Left of the cut, our saw's blade must stay covered wherever the left guide stands. The guard travels with this guide and slides into the bow.

Lengths run left from the guide's side rollers; the rest counts from the blade's middle. The guide's front side lies 20 mm in front, with an M5 thread 21 mm to the left and 24 up. The side rollers are 22 mm across and reach 22.5 mm in front; their pins end 9 mm down. The guide's arm starts 27 mm to the left, its underside 27 mm up. The blade is 19 mm high, teeth down. On its way to the wheel it leans over by up to 40 degrees, the teeth moving rearward.

The guide travels 142 mm. The bow's own guard begins 183 mm to the left with the guide fully right, and 41 mm with it fully left. Inside the bow, screw heads come to 18.8 mm in front of the blade's middle, the wheel's flange to 10 mm, and a plate closes off everything above 13 mm.

Expect chips, coolant and hands. 1,200 a year.

With the guide fully right, 183 mm of blade lie open. The guard reaches 190 mm, so it still overlaps the bow's guard by 7.

Inside the bow, its front wall must pass between wheel flange and screw heads, 10 and 18.8 mm from the blade. I put the wall at 12 mm. As the guide's side is at 20 mm, a 45 degree jog joins the two; a straight plate would strike the screw heads. The long part ends 10 mm up, 3 below the closing plate.

Under the teeth the sheet folds into a trough. Its floor lies 2.75 mm below the upright blade's teeth. The last leg rises at 40 degrees, square to the blade at full lean, and even there stays 1.6 mm clear of the teeth. The folds also stiffen the trough, which hangs from one screw.

The trough only starts 48 mm left of the rollers. From there to the guide, a head that ended 9 mm down would leave the teeth bare from below and behind, their tips 0.5 mm below its edge, where a hand can reach them. So the head reaches down to the level of the trough's floor and folds rearward there into a floor of its own, from 47 mm left up to the rollers' axis, 3.25 mm below their pins. Its rear edge, 12 mm behind the blade's middle, turns up by 8 mm, and this upturn ends 14 mm left of the rollers' axis to clear them by 3. With the guide fully left, the floor's last 6 mm enter the bow; there it starts only 17 mm in front of the blade's middle, clear of the screw heads. The floor also bars the blade's way up between the rollers, so the guard comes off, by its one screw, for a new blade.

All this is bending work, so the guard is laser cut from 1.5 mm DC01, which folds easily. Red powder coat marks the danger and keeps rust off.

CAD program (OpenSCAD, mm):

```openscad
// Blade guard. Its head is screwed to the seat; the trough runs under the teeth, and slides into the bow with the guide.

$fn = 96;

LEAN = 40;
GUARD_T = 1.5;
SEAT_HALF = 20;
GUARD_HOLE = [-21, 24];
GUARD_JOG = -34;
GUARD_Y = -12;
GUARD_LEFT = -190;

middle = -SEAT_HALF - GUARD_T / 2;
eps = 0.01;

function polar(r, angle, centre = [0, 0]) = [centre.x + r * cos(angle), centre.y + r * sin(angle)];

function heading(a, b) = atan2(b.y - a.y, b.x - a.x);

function turning(a, b, c) =
    let (turn = heading(b, c) - heading(a, b))
    turn - 360 * round(turn / 360);

// Corner b of the path a, b, c, moved so that both legs lie further left.
function shifted(a, b, c, by) =
    let (turn = turning(a, b, c))
    polar(by / cos(turn / 2), heading(a, b) + turn / 2 + 90, b);

// Points of the arc at corner b of the path a, b, c; a sharp corner gives one point.
function rounded(a, b, c) =
    let (turn = turning(a, b, c), r = len(b) > 2 ? b[2] : 0)
    r == 0 || abs(turn) < 1e-6 ? [[b.x, b.y]] :
    let (
        radius = turn > 0 ? r : -r,
        centre = shifted(a, b, c, radius),
        steps = ceil($fn * abs(turn) / 360)
    )
    [for (k = [0:steps]) polar(radius, heading(a, b) + turn * k / steps - 90, centre)];

// A profile through corners [a, b] or [a, b, radius].
module outline(corners) {
    n = len(corners);
    polygon([
        for (i = [0:n - 1])
            each rounded(corners[(i + n - 1) % n], corners[i], corners[(i + 1) % n])
    ]);
}

// One side of the sheet: 1 for the left of the path, -1 for the right.
function sheet_side(path, t, side) =
    let (last = len(path) - 1)
    [
        for (i = [0:last])
            let (
                b = path[i],
                a = i == 0 ? 2 * b - path[1] : path[i - 1],
                c = i == last ? 2 * b - path[last - 1] : path[i + 1],
                turn = turning(a, b, c),
                corner = shifted(a, b, c, side * t / 2)
            )
            [corner.x, corner.y, abs(turn) < 1e-6 ? 0 : turn * side > 0 ? t : 2 * t]
    ];

// The section of sheet t thick about its middle line, bent at an inside radius of t.
module folded(path, t) {
    left = sheet_side(path, t, 1);
    right = sheet_side(path, t, -1);
    outline(concat(right, [for (i = [len(left) - 1:-1:0]) left[i]]));
}

module plate() {
    intersection() {
        translate([0, 0, -9])
            linear_extrude(40)
                folded([
                    [-8, middle],
                    [GUARD_JOG, middle],
                    [GUARD_JOG + middle - GUARD_Y, GUARD_Y],
                    [GUARD_LEFT, GUARD_Y]
                ], GUARD_T);
        rotate([90, 0, 0])
            linear_extrude(30)
                outline([
                    [GUARD_LEFT, -9],
                    [-8, -9],
                    [-8, 30, 4],
                    [-26, 30, 2],
                    [-26, 26, 1],
                    [GUARD_JOG + 2, 26, 2],
                    [GUARD_JOG + 2, 10],
                    [GUARD_LEFT, 10, 3]
                ]);
    }
}

module trough() {
    translate([GUARD_LEFT, 0, 0])
        rotate([90, 0, 90])
            linear_extrude(GUARD_JOG - 14 - GUARD_LEFT)
                folded([
                    [GUARD_Y, 0],
                    [GUARD_Y, -13],
                    [3, -13],
                    polar(12, LEAN, [3, -13])
                ], GUARD_T);
}

// Folded from the head, level with the trough's floor. It runs under the rollers' pins; its upturn ends 3 short of the rollers.
module head_floor() {
    intersection() {
        translate([-50, 0, 0])
            rotate([90, 0, 90])
                linear_extrude(60)
                    folded([
                        [middle, 0],
                        [middle, -13],
                        [12, -13],
                        [12, -5]
                    ], GUARD_T);
        // Seen from above: the fold is as wide as the head's flat, and both bends end in the open
        translate([0, 0, -20])
            linear_extrude(30)
                outline([
                    [-47, -17],
                    [GUARD_JOG + 2, -17],
                    [GUARD_JOG + 2, -25],
                    [-8, -25],
                    [-8, -17],
                    [0, -17, 3],
                    [0, 9.5, 3],
                    [-14, 9.5],
                    [-14, 15],
                    [-47, 15]
                ]);
    }
}

difference() {
    union() {
        plate();
        trough();
        head_floor();
    }
    translate([GUARD_HOLE.x, -SEAT_HALF + eps, GUARD_HOLE.y])
        rotate([90, 0, 0])
            cylinder(d = 5.5, h = GUARD_T + 2 * eps);
}
```
